Stacks of six such plates, at 2.8 mm pitch, draw in, split and cool the arc at each of a breaker's six breaks, in faults of up to 50 kA; that makes 3.6 million plates a year. Two insulating cheeks, 1 mm thick and 13.4 mm apart, carry each stack, with 0.9 mm free outside each cheek. A moving arm 3.4 mm wide swings through the middle of the stack, its tip reaching 21.6 mm from the pivot axis, and the plates may occupy the space from 15.3 to 28.7 mm from that axis.

An arc is drawn toward magnetic steel, so the plates are stamped from DC01 sheet and zinc plated. At 1.21 mm thick they leave gaps of 2.8 - 1.21 = 1.6 mm, in which the arc is cut into short lengths.

A notch 6 mm wide lets the arm through with 1.3 mm on each side. It narrows to a rounded point about 2.5 mm beyond the arm's tip, so the steel surrounds the arc on three sides and pulls it on, away from the contacts. Behind the point, 3.5 mm of steel joins the two sides.

The plate is 11.8 mm long and 13.4 mm wide, which just fills the space between the cheeks. On each side a tab 4 mm wide passes through the cheek and is staked over; its head is 0.6 mm high and fits in the 0.9 mm outside. The blank is symmetrical, so either face may lie upward.

The part in build123d (millimetres):

```python
"""Arc plate. The origin is the plate's centre; the arm's pivot axis lies 21.7 mm from it toward +x, where the notch opens."""

import math
from build123d import *

V = Vector  # a point of the side view, (x, z)
PLAN = Plane.XY
SIDE = Plane.XZ
BOTH = (-1, 1)
DRAFT = 0.5
THIN = 1.21
LENGTH = 140
PLATE_Y = 6.7
FIBRE = 1
TAB_W = 4
TAB_HEAD = (4.8, 0.6)


def outline(*corners):
    """A face from corners: a point, (x, y), (x, y, radius) or (point, radius)."""
    corners = [(c.X, c.Y) if isinstance(c, V) else (c[0].X, c[0].Y, c[1]) if isinstance(c[0], V) else c for c in corners]
    with BuildSketch() as face:
        Polygon(*[c[:2] for c in corners], align=None)
        for x, y, radius in (c for c in corners if len(c) == 3 and c[2]):
            fillet(face.vertices().sort_by_distance((x, y, 0))[0], radius)
    return face.sketch


def mirrored(*corners):
    """An outline that is symmetric about y = 0, from its upper half."""
    return outline(*corners, *[(x, -y, *radius) for x, y, *radius in reversed(corners) if y])


def rect(x0, x1, y0, y1, radius=0):
    return outline((x0, y0, radius), (x1, y0, radius), (x1, y1, radius), (x0, y1, radius))


def prism(sketch, start, end, plane=PLAN, draft=DRAFT):
    """The sketch drawn out along the plane's normal; it narrows from start to end."""
    solids = [Solid.extrude(face, (0, 0, abs(end - start))) for face in sketch.faces()]
    if draft:
        solids = [s.draft(s.faces().sort_by(Axis.Z)[1:-1], PLAN, draft) for s in solids]
    return [plane.offset(start) * (s if end > start else s.mirror(PLAN)) for s in solids]


def pad(*sizes, mode=Mode.ADD, **options):
    add(prism(*sizes, **options), mode=mode)


def slab(sketch, thickness=2 * LENGTH, plane=SIDE, mode=Mode.ADD):
    pad(sketch, -thickness / 2, thickness / 2, plane, 0, mode=mode)


staked = True

head_w, head_h = TAB_HEAD if staked else (TAB_W, math.prod(TAB_HEAD) / TAB_W)
out = PLATE_Y + FIBRE
with BuildPart() as plate:
    slab(mirrored((-2.8, 0, 1), (0.2, 3, 1), (5.9, 3, 0.6), (5.9, PLATE_Y, 0.6), (-5.9, PLATE_Y, 0.6)), THIN, PLAN)
    for s in BOTH:
        slab(rect(-TAB_W / 2, TAB_W / 2, s * PLATE_Y, s * out), THIN, PLAN)
        slab(rect(-head_w / 2, head_w / 2, s * out, s * (out + head_h)), THIN, PLAN)

result = plate.part
```
